The thumb of a prosthetic hand swings by hand between a side position and one opposite the fingers. This part stops it at both ends, and a fitter must be able to shift the opposed end so that the thumb meets one finger or two, without changing the side position.
- Datum: the swing axis.
- Seat: a flat guide in the frame, 9 mm wide and 2.7 mm deep, running square to the axis. Its floor is parallel to the axis and 1 mm to its palm side. One M4 thread lies 17.2 mm from the axis, in the middle of the guide.
- Thumb bracket: its stop faces are 5.5 mm wide, from 3 mm on the lug's side of the screw's centreline to 2.5 mm on the other. In the side position a flat wing, reaching 6.3 mm from the axis, comes down level with the seat. In the opposed position a face 4 mm from the axis comes round to the guide's end. It then stands 20 degrees off square to the seat, leaning toward the guide on the palm side.
- A frame lug stands 3.5 mm to one side of the screw's centreline, near the axis.
- Load: 20 N across the thumb's tip, at most 57 mm from the swing axis.
- 200 a year.

Both stops can be one flat plate: the wing lands on its upper face, and the opposed face meets its end. Sliding the plate then shifts only the opposed stop. The wing overlaps the plate by just 1.1 mm in the middle setting, so the plate may go back only a little.

The load is 20 x 57 = 1.1 N m. The end contact has a lever of about 4.1 mm in the middle setting, so it takes some 280 N on the edge of a 1.5 mm plate. With the plate 1 mm nearer the axis the lever is only 2.8 mm, and the edge takes some 410 N. Hard 301 spring steel stands that without burring, and a plate with no bends is simply laser-cut.

The body is 8 mm wide and slides in the 9 mm guide. A finger 4.9 mm wide reaches 12 mm from the screw's centre, in the middle setting, to the stop faces and passes the frame's lug with 0.6 mm to spare. The slot is 4.3 mm wide and lets the plate move 1 mm from the middle toward the axis, but only 0.5 mm back. A full 1 mm back is too far: with 0.15 mm of play round the screw, the wing can then miss the plate by 0.05 mm, and the side stop is lost. The shorter way back keeps at least 0.45 mm of overlap. One millimetre toward the axis shifts the opposed stop by about 16 degrees, and half a millimetre back by about 6. All outer corners are rounded to 0.8 mm.

CAD program (build123d, mm):

```python
"""Swing stop. Slid along its slot, it sets whether the thumb meets one finger or two.

Origin: the screw's centre in the middle setting, on the face under its head; z points to the seat.
In the middle setting the swing axis runs along x, at y = -17.2 and z = 2.5.
STOP_SCREW and STOP_TIP are places in the frame, where the swing axis lies at y = -16.
"""

from build123d import *

STOP_T = 1.5
STOP_SCREW = (21.5, 1.2)
STOP_TIP = -10.8
STOP_W = 8
CUT = Mode.SUBTRACT

tip = STOP_TIP - STOP_SCREW[1]
with BuildPart() as part:
    with BuildSketch() as plan:
        Polygon((-STOP_W / 2, 5.5), (-STOP_W / 2, -5.2), (-2.9, -7.2), (-2.9, tip), (2, tip), (2, -7.2), (STOP_W / 2, -4.7), (STOP_W / 2, 5.5), align=None)
        fillet(plan.vertices(), 0.8)
        with Locations((0, 0.25)):  # 1 mm of way toward the axis, but only 0.5 mm back, so that the wing always lands on the plate
            SlotCenterToCenter(1.5, 4.3, rotation=90, mode=CUT)
    extrude(amount=STOP_T)

result = part.part
```
